In a powered exoskeleton's left arm this piece joins the lift drive to the elbow drive, at a distance set to the rider. Datum: lift axis, x along the arm, y forward, z toward the rider. Both drives bear on z 0 from outside.
- Lift flange: 20 mm pilot, 6 high; four M6 at radius 17, 45°; 4 mm dowel at (14.5,0).
- The elbow drive's carrier turns ±10.1° about (300,280), taking the elbow from (250,0) to (350,0).
- Its M6 clamp threads, mid travel, measured from −y toward the lift axis: radius 309 at 30.8°; radius 323 at 29.5/31.8/34.3°.
- A 7 mm cable enters on the lift axis and leaves at the carrier, between (150,41) and (242,4). Its slack lies inside, under a 1.5 mm lid on M3 screws.
- Sensor on z 0: 110 × 4.8 × 3, centre (148,29), turned −31.2°. Its 1 mm lead goes inside at (110,52).
- Round the elbow sweep a hub of radius 39 and, up to 138° forward at the shortest setting, a collar of radius 58. The elbow drive's shield, radius 49 round the elbow, does not turn with them and reaches up to z 4.
- Loads: 53 N m at the lift axis, 41 at the clamps.
- 20 a year.

The brief describes a flat clamping face with room for cable behind it, which is a tray. It is milled from 6061-T6: 24 deep, with a 7 mm floor and 6 mm walls, 3 mm beside the lift axis. The 17 mm inside takes the slack of a 7 mm cable.

Two arc slots, 6.2 wide, follow the clamp screws through their whole travel. The close fit lets the slot walls share the load with friction. They need width, so the bar grows from 50 mm at the hub to almost 100.

At the shortest setting the forearm's hub reaches back to x 211 and the elbow drive's shield to x 201, so the bar stops at 200, 1 mm clear of the shield. The cable's exit goes beyond that, so its 11 mm slot is open at the end. The front corner is cut back to (180,20), because the collar would pass only 7 mm from it.

At the hub screws the section modulus is about 4,600 mm³, so 53 N m gives about 12 MPa. Slots and cable set the size, not strength. The sensor lies in a groove 3.2 deep, below the sliding face.

The part in build123d (millimetres):

```python
"""Left upper arm bar."""

import functools
import math
from build123d import *

def circle_of(count, radius, start=0, x=0):
    return [polar(radius, start + 360 * k / count, x) for k in range(count)]


def polar(radius, angle, x=0):
    return (x + radius * math.cos(math.radians(angle)), radius * math.sin(math.radians(angle)))


CLEAR = {3: 3.4, 4: 4.5, 5: 5.5, 6: 6.6, 8: 9}  # clearance drills, ISO 273 medium
SLIP = 0.04
LEAD = 0.5  # lead-in chamfer
ENTRY_X = 108
DOWEL_D = 4
PILOT_D = 20
HUB_R = 17
LINK_SCREWS = circle_of(4, HUB_R, 45)
LINK_DOWEL = (14.5, 0)
UPPER_RANGE = (250, 350)
HUB_W = 50
HUB_BACK = 30
HUB_POCKET = 44
BAR_WEB = 7
BAR_WALL = 6
LID_THREAD = 9
GUIDE_CENTRE = (sum(UPPER_RANGE) / 2, 280)
GUIDE_CANT = 12
GUIDE_W = 6.2
GUIDE_CLAMPS = {309: (-30.8,), 323: (-34.3, -31.8, -29.5)}  # each slot's radius, and the angles of its clamp screws at the middle length
GUIDE_R = math.dist(GUIDE_CENTRE, (UPPER_RANGE[0], 0))
UPPER_REAR, UPPER_FRONT = -38, 62  # the widening starts close to the hub, to hold the slots
UPPER_ARM = ((-HUB_BACK, -HUB_W / 2), (150, -HUB_W / 2), (184, UPPER_REAR), (240, UPPER_REAR), (240, UPPER_FRONT), (68, UPPER_FRONT), (32, HUB_W / 2), (-HUB_BACK, HUB_W / 2))
UPPER_END, UPPER_HIGH, UPPER_CORNER, FORK_W = 200, 24, (180, 20), 11  # the corner is cut away for the elbow's collar
UPPER_LID_SIDES = ((0, 0.33), (0, 0.8), (2, 0.15), (4, 0.4), (4, 0.92), (6, 0.05), (7, 0.5))  # the sides that have a lid screw, and how far along
LENGTH_SENSOR, SENSOR_AT, SENSOR_GROOVE, SENSOR_LEAD_X = (110, 4.8, 3), (293.5, -31.2), (5, 3.2), -44  # on a chord beside the slots


def guide_angle(long):
    """How far the elbow drive has gone round its guide from the middle length."""
    return math.degrees(math.asin((long - GUIDE_CENTRE[0]) / GUIDE_R))


def on_guide(radius, angle):
    """A point of the left upper arm."""
    x, y = polar(radius, angle - 90, GUIDE_CENTRE[0])
    return x, y + GUIDE_CENTRE[1]


UP = (0, 0, 1)
BASE = (Align.CENTER, Align.CENTER, Align.MIN)


def moved(points, x=0, y=0):
    return [(a + x, b + y) for a, b in points]


def facing(at, way):
    return Plane(origin=at, z_dir=way).location


def rounds(points, d, low, high, mode=Mode.ADD):
    with Locations(*[(x, y, low) for x, y in points]):
        Cylinder(d / 2, high - low, align=BASE, mode=mode)


def holes(points, d, low, high):
    rounds(points, d, low, high, Mode.SUBTRACT)


def countersinks(mouths, d, bore):
    with Locations(*[facing(at, way) for at, way in mouths]):
        Cone(d / 2, bore / 2, (d - bore) / 2, align=BASE, mode=Mode.SUBTRACT)


def lead_in(d, z, way, x=0):
    countersinks([((x, 0, z), way)], d + 2 * LEAD, d)


def slab(long, wide, low, high, r=0, x=0, y=0, mode=Mode.ADD):
    with BuildSketch(Plane.XY.offset(low)) as plan:
        with Locations((x, y)):
            RectangleRounded(long, wide, r) if r else Rectangle(long, wide)
    extrude(plan.sketch, high - low, mode=mode)


def pocket(long, wide, low, high, r=0, x=0, y=0):
    slab(long, wide, low, high, r, x, y, Mode.SUBTRACT)


def arc_slot(r, ends, wide, low, high, centre=(0, 0)):
    with BuildSketch(Plane.XY.offset(low)) as plan:
        SlotArc(Edge.make_three_point_arc(*moved([polar(r, a) for a in (ends[0], sum(ends) / 2, ends[1])], *centre)), wide)
    extrude(plan.sketch, high - low, mode=Mode.SUBTRACT)


def outline(points, r=0, plane=Plane.XY, inset=0):
    """A polygon with rounded corners."""
    if sum(a[0] * b[1] - a[1] * b[0] for a, b in zip(points, [*points[1:], points[0]])) < 0:
        points = points[::-1]
    with BuildSketch(plane) as plan:
        Polygon(*points, align=None)
        if inset:
            offset(amount=-inset, kind=Kind.INTERSECTION)
        if r:
            fillet(plan.vertices(), r)
    return plan.sketch


GUIDE_SWING = guide_angle(UPPER_RANGE[1])
*SENSOR_ENDS, SENSOR_HOLE = moved([polar(x, SENSOR_AT[1]) for x in (-LENGTH_SENSOR[0] / 2, LENGTH_SENSOR[0] / 2, SENSOR_LEAD_X)], *on_guide(*SENSOR_AT))


def in_upper_wall(k, share):
    start, end = Vector(UPPER_ARM[k]), Vector(UPPER_ARM[(k + 1) % len(UPPER_ARM)])
    return tuple(start + (end - start) * share + (end - start).normalized().rotate(Axis.Z, 90) * BAR_WALL / 2)[:2]


UPPER_LID_SCREWS = [in_upper_wall(*side) for side in UPPER_LID_SIDES]


def upper_arm_outline():
    with BuildSketch() as plan:
        add(outline(UPPER_ARM, 10))
        with Locations((UPPER_END, -HUB_W), UPPER_CORNER):
            Rectangle(2 * HUB_W, 2 * HUB_W, align=Align.MIN, mode=Mode.SUBTRACT)
        fillet([v for v in plan.vertices() if v.X > UPPER_END - 0.1 or (v.X > UPPER_CORNER[0] - 0.1 and v.Y > 0)], 1.5)
    return plan.sketch


def guide_slots(wide, high):
    for r, angles in GUIDE_CLAMPS.items():
        arc_slot(r, (min(angles) - GUIDE_SWING - 90, max(angles) + GUIDE_SWING - 90), wide, 0, high, GUIDE_CENTRE)


@functools.cache
def make_left_upper_arm_bar():
    """A tray in which the cable's slack lies; the cable leaves by the slot that is open at the end."""
    entry = Vector(polar(ENTRY_X, 180 - GUIDE_CANT - GUIDE_SWING, UPPER_RANGE[0])) - Vector(GUIDE_CENTRE)
    fork_end = math.degrees(math.atan2(entry.Y, entry.X))
    with BuildPart() as part:
        extrude(upper_arm_outline(), UPPER_HIGH)
        extrude(outline(UPPER_ARM, 5, Plane.XY.offset(BAR_WEB), BAR_WALL), UPPER_HIGH, mode=Mode.SUBTRACT)
        pocket(HUB_POCKET, HUB_POCKET, BAR_WEB, UPPER_HIGH, 5)
        holes([(0, 0)], PILOT_D, 0, BAR_WEB)
        lead_in(PILOT_D, 0, UP)
        holes(LINK_SCREWS, CLEAR[6], 0, BAR_WEB)
        holes([LINK_DOWEL], DOWEL_D + SLIP, 0, BAR_WEB)
        holes(UPPER_LID_SCREWS, 3, UPPER_HIGH - LID_THREAD, UPPER_HIGH)
        guide_slots(GUIDE_W, BAR_WEB)
        arc_slot(entry.length, (fork_end, fork_end + 2 * GUIDE_SWING), FORK_W, 0, BAR_WEB, GUIDE_CENTRE)
        with BuildSketch() as groove:
            SlotArc(Edge.make_line(*SENSOR_ENDS), SENSOR_GROOVE[0])
        extrude(groove.sketch, SENSOR_GROOVE[1], mode=Mode.SUBTRACT)
        holes([SENSOR_HOLE], SENSOR_GROOVE[0], 0, BAR_WEB)
    return part.part


result = make_left_upper_arm_bar()
```
